Each leg of a toy spider hinges on a lever at a round hub. We need the part that makes the hinge's pin and covers the hub; one goes in from each side.

The leg's hub is 14 mm across and 9 mm thick, with a 4.06 mm hole through both cheeks. Between the cheeks lies the lever, 4 mm thick, with a 4.15 mm hole. The lever must stay free to turn through 8 degrees; the cap stays fixed to the leg.

Pressing down on the claw with 10 N puts 50 N across the pin, shared by the two sides. Children of 8 and up handle the toy indoors, and must not be able to pick the cap off or feel a sharp edge. It shows from the side, in glossy black. With eight legs to a toy, 1,600,000 are needed a year.

Two equal caps replace a separate pin and its retainers. Each is an ABS disc 13.6 mm across and 1.5 mm thick, with a 4 mm stud. ABS glues well to a leg of the same plastic, and the broad disc gives the glue its area and hides the hole.

The stud is 4.15 mm long. It passes its cheek of about 2.5 mm and reaches some 1.6 mm into the lever, and the two studs end 0.7 mm apart, so both discs always seat. Half of 50 N on 12.6 mm² is 2 MPa in shear.

The stud tapers from 4.02 mm at the disc to 3.94 mm, with a lead-in at its end. This lets it leave the mould and start easily in the hole. The disc's outer edge is rounded by 0.8 mm for fingers. The gate is on the stud's end, where it is never seen.

CAD program (FreeCAD, mm):

```python
"""Hub cap."""

import FreeCAD as App
import Part
from FreeCAD import Vector

THIGH = ([(-3.6, 8.4), (3.2, 18.6), (10.4, 27.6), (15, 32.5)], [(5.6, -3.8), (10.2, 1.4), (14.6, 9.9), (23, 25)], (9, 9), 1.5)
STUD_D = 4
CAP_D = 13.6
CAP_T = 1.5

reach = THIGH[2][0] / 2 - 0.35
tip = Part.makeCone(STUD_D / 2 - 0.4, STUD_D / 2 - 0.03, 0.4, Vector(0, 0, -reach))
stud = Part.makeCone(STUD_D / 2 - 0.03, STUD_D / 2 + 0.01, reach - 0.4, Vector(0, 0, 0.4 - reach))
cap = Part.makeCone(CAP_D / 2, CAP_D / 2 - 0.02, CAP_T)
cap = cap.fuse([stud, tip]).removeSplitter()
cap = cap.makeFillet(0.8, [e for e in cap.Edges if e.CenterOfMass.z > CAP_T - 0.01])

result = cap
Part.show(result)
```
